- Closes the open side of a small plastic case at the end of a linear slider; a wiper and its spring slide inside.
- Datum: the middle of the ball circuit, with outward toward the fixed rail. The case's pocket runs from 11.6 inward to its mouth at the outer edge, and 9.2 up and down.
- Two M3 cap screws, 8.5 inward and 8 up and down, hold the stack. Their heads are 5.5 across. Under the plate they run in steel collars, 5 outside and 3.2 inside, which end level with the case.
- The fixed rail's face passes 6.5 outward. The floor passes 13 below.
- Load: the screws' clamping force; the wiper only rubs on it.
- 12,000 a year, in greasy, dusty air.

The screws press on the rims of two small collars, so the plate is steel: plastic would creep there and let the screws loosen. DC01 sheet, 1 mm thick, is pierced and blanked in one stroke, then tumbled and blackened.

It measures 18.1 by 23.6 mm, from 12.8 inward to 5.3 outward, and 11.8 up and down. That covers the whole pocket, and stays 1.2 mm off the rail's face and 1.2 mm off the floor.

The holes are 3.4 mm, so the M3 screws pass freely while the collars do the locating. Their edges lie at least 2.1 mm inside the outline. The corners have a 2.5 mm radius. The plate is the same either way up and either side out. It can still be fitted wrongly: turned end for end, it goes onto the same screws, but then stands 9.5 mm out past the case's inner edge and leaves the outer 9.5 mm of the case open. The fitter must see that its edges lie flush with the case's before tightening the screws.

The part in FreeCAD (millimetres):

```python
"""Lubricator plate."""

import FreeCAD as App
import Part
from FreeCAD import Vector

TURN_IN = -13
TURN_OUT = 5.5
TURN_HALF = 12
TURN_CORNER = 2.5
TURN_SCREW_X = -8.5
TURN_SCREWS = [(TURN_SCREW_X, s * 8) for s in (-1, 1)]
PLATE_T = 1
PLATE_INSET = 0.2
PLATE_HOLE_D = 3.4


def guide_end_block(height, inset=0):
    """A block with a rounded outline about the middle of the ball circuit, with +X outward; inset draws its sides in."""
    block = Part.makeBox(
        TURN_OUT - TURN_IN - 2 * inset,
        2 * (TURN_HALF - inset),
        height,
        Vector(TURN_IN + inset, -TURN_HALF + inset, 0),
    )
    corners = [e for e in block.Edges if e.BoundBox.XLength < 0.01 and e.BoundBox.YLength < 0.01]
    return block.makeFillet(TURN_CORNER, corners)


plate = guide_end_block(PLATE_T, PLATE_INSET)
for x, y in TURN_SCREWS:
    plate = plate.cut(Part.makeCylinder(PLATE_HOLE_D / 2, PLATE_T + 2, Vector(x, y, -1)))

result = plate
Part.show(result)
```
